The left thigh of a toy robot is split into an inner and an outer half; this is the outer one, with the face that people see.

Datum: the hip's axis at the seam. In mm, ahead means toward the toe:
- Hip pin, 3 across, ends 6 outboard; the thigh swings on it by ±10°.
- Drive pin, 2 across, 11 ahead, ends 8.5 outboard. It must be held fast here. It bends under overload and then pushes up or down with 54 N.
- Inner half: a lip round its rim, from 1.1 to 2 inside the outline, stands 1.2 outboard of the seam. Screw sockets, 5.4 across and 1 deep, are at 10.5 ahead and 14.5 down, and 4 ahead and 34 down. Tapping screws, 2.6 across, come through them and end 5.2 outboard.
- Shin: grips the thigh rigidly in its top wall, 49 to 51 down, and by a screw post of its own, 5.2 across, 4 ahead and 68 down. Inside it there is room to 75 down.
- Two motor wires pass down inside, from hip to shin.

A coloured plate will be made to fit a pocket of yours. The forearm hangs outside, so stay within 24 of the seam. Yearly need: 100,000.

Two pins decide the inside. The hip pin runs in a blind boss bored about 3.1 mm and enters it by 5.8 mm. The drive pin is pressed into a boss of its own, up to 0.03 mm undersize, over a length of 2.6 mm. At 54 N that seat bears 54 / (2 × 2.6) = 10 MPa, which ABS holds. The boss starts 5 mm outboard of the seam, so the pin stays free to bend before it.

The half is injection moulded in 2 mm ABS, parted on the seam. Two cored posts, 5.2 mm thick, enter the inner half's sockets by 1 mm.

Below, the thigh narrows to a tongue 30.8 mm long from front to back and 8.5 deep, which the shin can grip. A 5.6 mm hole lets the shin's post through, so one screw locks the knee. The tongue is open at its end for the wires.

The face reaches 18.1 mm outboard, at the floor of its pocket for the plate. The pocket is 0.7 mm deep, with two holes for pegs.

The part in build123d (millimetres):

```python
"""Left thigh outer. X runs toward the heel, Y up from the floor and Z outboard from the seam; the hip's axis is at X = 0, Y = 156."""

from functools import cache
from math import acos, atan2, copysign, cos, degrees, dist, hypot, radians, sin, sqrt, tan
from build123d import *

HIP_Z = 156
STRIDE = 10
LEG_X = 46
WALL = 2
DRAFT = 1
CORE_DRAFT = 0.6
LIP = 1.2
SCREW = dict(d=2.6, head=4.9, high=2.15, pilot=2.08, post=5.2, clear=2.9, well=5.6)
SPIGOT = 1
WELL_FLOOR = 1.8
PIN_D = 3
SNUG = 0.08
TIGHT, LEAD = 0.03, 0.4  # interference in ABS; lead-in
COVE = 1
SOCKET_PLAY = 0.2
PIN_DRAFT, PILOT_DRAFT, PILOT_MOST = 0.2, 0.5, 10  # of the core pins for bores and for screw posts; the deepest of these, in diameters
INLAY_SUNK = 0.7
PEG_D = 2.4
WIRE_R = 7
PLUG_WINDOW = (6.8, 5.4)
LINK_Y = 10
PIVOT_D = 5
DRIVE_Y, DRIVE_PIN_D, DRIVE_PIN_X, DRIVE_PIN_L, DRIVE_SEAT = -11, 2, 10.5, 44, 3
THIGH = [(111, -17.4, 17.4, 12.5, 17, 0.55), (115, -20, 20, 15.4, 19.8, 0.46), (122, -21.8, 21.8, 17.8, 23.8, 0.38), (133, -22.6, 22.6, 18.8, 25, 0.36),
         (145, -22.2, 22.2, 17.5, 25, 0.36), (156, -20.6, 20.6, 14.3, 25, 0.38), (164, -16.8, 16.8, 10, 24, 0.4), (168.5, -12, 12, 6.2, 22, 0.4),
         (171, -6, 6, 3.6, 19, 0.4)]
THIGH_FACE, THIGH_LEDGE = 13, (137.6, 134)
KNEE = [(81, -15.4, 15.4, 8.5, 13.6, 0.9), (102, -15.4, 15.4, 8.5, 13.6, 0.9), (118, -15.4, 15.4, 8.5, 13.6, 0.9)]
INSERT = [(7, 119), (12.5, 134), (17, 153), (15.6, 159), (10.5, 164.5)]
INSERT_PEGS = [(0, 130), (0, 147)]
THIGH_SCREWS = [(-10.5, 141.5), (-4, 122)]
KNEE_SCREW = (-4, 88)
KNEE_THROAT = 4.6  # where the hole for the knee's screw well opens to the tongue's end


def both(points):
    """A symmetric outline from its right half, given from bottom to top."""
    return [*points, *[(-x, y) for x, y in reversed(points) if x]]


def oblong(width, height, x=0, y=0):
    return [(x + a * width / 2, y + b * height / 2) for a, b in ((-1, -1), (1, -1), (1, 1), (-1, 1))]


def polar(r, angle, x=0, y=0):
    return x + r * cos(radians(angle)), y + r * sin(radians(angle))


def grown(points, by):
    """The counter-clockwise polygon with each side moved outward."""
    out = []
    for p, q, r in zip([points[-1], *points], points, [*points[1:], points[0]]):
        a, b = ((Vector(*t) - Vector(*s)).normalized() for s, t in ((p, q), (q, r)))
        out.append((q[0] + by * (a.Y + b.Y) / (1 + a.dot(b)), q[1] - by * (a.X + b.X) / (1 + a.dot(b))))
    return out


def outline(points, z, radius=0):
    """A closed polygon at height z, its corners rounded as far as its sides allow."""
    if not radius:
        return Wire.make_polygon([(x, y, z) for x, y in points])
    corners, arcs = [Vector(x, y, z) for x, y in points], []
    for p, q, r in zip([corners[-1], *corners], corners, [*corners[1:], corners[0]]):
        a, b = (p - q).normalized(), (r - q).normalized()
        run = min(radius / tan(acos(a.dot(b)) / 2), 0.42 * (p - q).length, 0.42 * (r - q).length)
        arcs.append(Edge.make_tangent_arc(q + a * run, -a, q + b * run))
    return Wire([e for arc, after in zip(arcs, [*arcs[1:], arcs[0]]) for e in (arc, Edge.make_line(arc @ 1, after @ 0))])


def prism(points, z0, z1, draft=0, radius=0):
    """The outline at z0, carried to z1; a positive draft narrows it on the way."""
    if not draft:
        return Solid.extrude(Face(outline(points, z0, radius)), (0, 0, z1 - z0))
    return Solid.make_loft([outline(points, z0, radius), outline(grown(points, -abs(z1 - z0) * tan(radians(draft))), z1, radius)], ruled=True)


def block(x0, x1, y0, y1, z0, z1, draft=0):
    return prism(oblong(abs(x1 - x0), abs(y1 - y0), (x0 + x1) / 2, (y0 + y1) / 2), z0, z1, draft)


def peg(at, d, z0, z1, draft=0):
    """A round peg of diameter d at z0; a positive draft narrows it toward z1."""
    place, end = Plane((*at, z0), z_dir=(0, 0, z1 - z0)), d - 2 * abs(z1 - z0) * tan(radians(draft))
    return Solid.make_cone(d / 2, end / 2, abs(z1 - z0), place) if draft else Solid.make_cylinder(d / 2, abs(z1 - z0), place)


def along(p, q):
    """The place on the seam at p whose X points to q."""
    return Pos(*p) * Rot(0, 0, degrees(atan2(q[1] - p[1], q[0] - p[0])))


def oval(length, d):
    r = d / 2
    return Wire([Edge.make_line((0, -r), (length, -r)), Edge.make_three_point_arc((length, -r), (length + r, 0), (length, r)),
                 Edge.make_line((length, r), (0, r)), Edge.make_three_point_arc((0, r), (-r, 0), (0, -r))])


def slot(p, q, d, z0, z1):
    return along(p, q) * Pos(0, 0, z0) * Solid.extrude(Face(oval(dist(p, q), d)), (0, 0, z1 - z0))


def crosswise(points, x0, x1):
    """An outline of (y, z), carried along X."""
    return Solid.extrude(Face(Wire.make_polygon([(x0, y, z) for y, z in points])), (x1 - x0, 0, 0))


def turned(points):
    """A full turn about Z of an outline of (radius, z)."""
    return Solid.revolve(Face(Wire.make_polygon([(r, 0, z) for r, z in points])), 360, Axis.Z)


def bore(at, d, mouth, end, lead=LEAD, before=1):
    """A pin's bore, of diameter d at its end, with a lead-in at its mouth."""
    way, wide = copysign(1, end - mouth), d / 2 + abs(end - mouth) * tan(radians(PIN_DRAFT))
    return Pos(*at) * turned([(0, mouth - way * before), (wide + lead, mouth - way * before), (wide + lead, mouth), (wide, mouth + way * lead), (d / 2, end),
                              (0, end)])


def eyelet(at, d, z0, z1, lead=LEAD):
    """A straight bore with a lead-in at each end."""
    return Pos(*at) * turned([(0, z0), (d / 2 + lead, z0), (d / 2, z0 + lead), (d / 2, z1 - lead), (d / 2 + lead, z1), (0, z1)])


def smooth(rows, count=300):
    """Many rows on curves that pass through the given ones without overshooting them."""
    steps = [hypot(b[0] - a[0], max(abs(v - u) for u, v in zip(a[1:5], b[1:5]))) for a, b in zip(rows, rows[1:])]
    rates = [[(v - u) / h for u, v in zip(a, b)] for a, b, h in zip(rows, rows[1:], steps)]
    slopes = [rates[0], *([2 * p * q / (p + q) if p * q > 0 else 0 for p, q in zip(a, b)] for a, b in zip(rates, rates[1:])), rates[-1]]
    out = []
    for i in range(count + 1):
        s, k = i * sum(steps) / count, 0
        while k < len(steps) - 1 and s > steps[k]:
            s, k = s - steps[k], k + 1
        t, h = s / steps[k], steps[k]
        out.append([(1 + 2 * t) * (1 - t) ** 2 * a + t * (1 - t) ** 2 * h * p + t * t * (3 - 2 * t) * b + t * t * (t - 1) * h * q
                    for a, b, p, q in zip(rows[k], rows[k + 1], slopes[k], slopes[k + 1])])
    return out


def arch(station, lo, hi, crown, full, lean, across):
    """One section of a half skin: an arch from lo to hi that leaves the seam with draft."""
    poles = [(a + (c - a) * full, b + (d - b) * full) for a, b, c, d in ((1, 0, 1, 0), (1, 0.45, 1, 1), (0.77, 0.9, 1, 1.02), (0.3, 1.17, 0.95, 1.02))]
    rise = crown * 64 / (7 * poles[1][1] + 21 * poles[2][1] + 35 * poles[3][1])
    half = [(a * ((hi - lo) / 2 - b * rise * tan(radians(1.5 * DRAFT))), b * rise) for a, b in poles]
    points = [((lo + hi) / 2 + a, station + lean * z, z) for a, z in [*[(-a, z) for a, z in half], *reversed(half)]]
    return Edge.make_bezier(*[(y, x, z) if across else (x, y, z) for x, y, z in points])


def skin(rows, inset, first=True, across=False):
    """Half of a sculpted body, lofted along Y (across: along X) and shrunk all round by inset; its end faces have draft."""
    fine, count, arches = smooth(rows), min(2 * len(rows) + 1, 19), []
    start, end = rows[0][0], rows[-1][0]
    for i in range(count):
        row = fine[round(i * (len(fine) - 1) / (count - 1))]
        share = (row[0] - start) / (end - start)
        station = row[0] + inset * (1 - 2 * share)
        near = [(r, copysign(sqrt(inset ** 2 - (r[0] - station) ** 2), inset)) for r in fine if abs(r[0] - station) < abs(inset)] or [(row, 0)]
        if inset < 0 and i in (0, count - 1):
            near = [(row, inset / 2)]
        inward, outward = (min, max) if inset > 0 else (max, min)
        lo, hi = outward(r[1] + t for r, t in near), inward(r[2] - t for r, t in near)
        crown = inward(r[3 if first else 4] - t for r, t in near)
        arches.append(arch(station, lo, hi, crown, row[5], (1 - 2 * share) * tan(radians(DRAFT)), across))
    top = Shell.make_loft([Wire([a]) for a in arches]).face()
    edges = top.edges().sort_by(lambda e: (e @ 0.5).Z)
    chords = [Edge.make_line(e @ 0, e @ 1) for e in edges[2:]]
    solid = Solid(Shell([top, Face(Wire([*edges[:2], *chords])), *[Face(Wire([e, c])) for e, c in zip(edges[2:], chords)]]))
    return solid.fix()


def footprint(solid):
    """The face on which a half skin lies on the seam."""
    edges = [e for f in solid.faces() if f.geom_type == GeomType.PLANE and abs(f.center().Z) < 1e-4 for e in f.edges()]
    return Face(Wire([e for e in edges if edges.count(e) == 1]))


def shell(form, first, outer=None, room=None):
    """A half shell of even wall from form(inset, first). The first half has a rebate round its rim, the second the lip that enters it."""
    room = room or form(WALL, first)
    hollow = (outer or form(0, first)).cut(room)
    if first:
        return hollow.cut(Solid.extrude(footprint(form(WALL / 2, first)), (0, 0, LIP + 0.2)))
    rim = Face(footprint(form(WALL / 2 + 0.08, first)).outer_wire(), [footprint(room).outer_wire()])
    return hollow.fuse(Solid.extrude(rim, (0, 0, -LIP)), glue=True)


def inside(form, first, *features):
    """Posts and ribs, ended in the middle of the wall that they grow from."""
    beyond = block(-400, 400, -400, 400, 0, 100).cut(form(WALL / 2 - 0.15, first))
    return [s for feature in features for s in feature.cut(beyond).solids()]


def post(at, level=0, size=SCREW, spigot=SPIGOT):
    """A screw post that ends at level, and goes on into its well's socket; it is cored down to the wall, so that the skin doesn't sink."""
    mouth = level - spigot
    return peg(at, size["post"], mouth, 50, -CORE_DRAFT).cut(peg(at, size["pilot"] + 0.1, mouth, mouth + PILOT_MOST * size["pilot"], PILOT_DRAFT))


def well(at, level=0, size=SCREW):
    """The tube in which a screw's head sinks, reaching to the post at level in the other half."""
    return peg(at, size["well"] + 2.6, -level, 50, -CORE_DRAFT)


def well_bore(at, level=0, size=SCREW, spigot=SPIGOT, play=SOCKET_PLAY):
    seat, r = spigot + WELL_FLOOR - level, size["well"] / 2
    socket = [((size["post"] + play) / 2, -level - 1), ((size["post"] + play) / 2, spigot - level)] if spigot else []
    return Pos(*at) * turned([(0, -level - 1), *socket, (size["clear"] / 2, spigot - level if spigot else -level - 1), (size["clear"] / 2, seat), (r, seat),
                              (r + 60 * tan(radians(CORE_DRAFT)), seat + 60), (0, seat + 60)])


def inlay_pocket(points, rows, pegs, z0, radius=0):
    return [prism(grown(points, 0.1), z0, 48, -0.2, radius).cut(skin(rows, INLAY_SUNK)), *[peg(at, PEG_D + 0.1, z0, 48) for at in pegs]]


def swing_slot(centre, radius, d, pin, z0, z1, over=0):
    """The slot in which a pin at that radius swings through the stride; without over, its ends are the stops."""
    angle = STRIDE + over - degrees((d - pin) / 2 / abs(radius))
    return slot(polar(radius, -angle, *centre), polar(radius, angle, *centre), d, z0, z1)


@cache
def thigh_form(inset, first):
    thigh = skin(THIGH, inset, first)
    if not first:
        (high, low), face = THIGH_LEDGE, THIGH_FACE - inset
        thigh = thigh.cut(crosswise([(high - inset, face), (180, face), (180, 2 * THIGH_FACE + 2), (low - inset - 0.9, 2 * THIGH_FACE + 2)], -40, 40))
    return thigh.fuse(skin(KNEE, inset, first))


@cache
def thigh_half(first):
    """With the knee's tongue, which the shin grips; the inner half has the stop slot. Both bear the drive pin, on short seats that let it bend."""
    hip, drive, pin_end = (0, HIP_Z), (DRIVE_Y, HIP_Z), DRIVE_PIN_X + DRIVE_PIN_L - LEG_X
    hip_bore = bore(hip, PIN_D + SNUG - 0.04 * first, 0.2, THIGH_FACE + 0.2)
    with BuildPart() as thigh:
        room = thigh_form(WALL, first)
        flat_side = room.edges().filter_by(lambda e: (e @ 0.5).Z > THIGH_FACE - WALL - 1 and (e @ 0.5).Y > THIGH_LEDGE[1] - 3 * WALL)
        add(shell(thigh_form, first, room=room if first else room.fillet(COVE, flat_side)))
        add(block(-30, 30, KNEE[0][0] - 2, KNEE[0][0] + WALL + 0.6, -3, 30, -DRAFT), mode=Mode.SUBTRACT)
        seat_at = pin_end - DRIVE_SEAT - LEAD if first else THIGH_FACE - DRIVE_SEAT
        add(inside(thigh_form, first, peg(hip, PIN_D + 3.2, 0.2, 30, -CORE_DRAFT).cut(hip_bore), peg(drive, DRIVE_PIN_D + 3, seat_at, 30, -CORE_DRAFT),
                   *[post(at) if first else well(at) for at in THIGH_SCREWS]))
        add(peg(KNEE_SCREW, SCREW["post"] + 0.4 if first else SCREW["well"] + 3.1, 2, 20), mode=Mode.SUBTRACT)
        if first:
            add(bore(drive, DRIVE_PIN_D - TIGHT, seat_at, pin_end, 2 * LEAD), mode=Mode.SUBTRACT)
            add(inlay_pocket(both(INSERT), THIGH, INSERT_PEGS, 3, 5), mode=Mode.SUBTRACT)
        else:
            add([well_bore(at) for at in THIGH_SCREWS], mode=Mode.SUBTRACT)
            add(block(KNEE_SCREW[0] - KNEE_THROAT / 2, KNEE_SCREW[0] + KNEE_THROAT / 2, KNEE[0][0], KNEE_SCREW[1], 2, 20), mode=Mode.SUBTRACT)
            add([swing_slot(hip, LINK_Y, PIVOT_D + 2.2, PIVOT_D + 1.7, 8, 16), prism(oblong(*PLUG_WINDOW, 0, HIP_Z - WIRE_R), 8, 16, 0, 0.8)],
                mode=Mode.SUBTRACT)
            add([hip_bore, eyelet(drive, DRIVE_PIN_D - TIGHT, seat_at, THIGH_FACE)], mode=Mode.SUBTRACT)
            add(peg(hip, PIN_D + SNUG + 2 * LEAD, THIGH_FACE, THIGH_FACE - 2 * LEAD, 45), mode=Mode.SUBTRACT)
    return thigh.part


result = thigh_half(True)
```
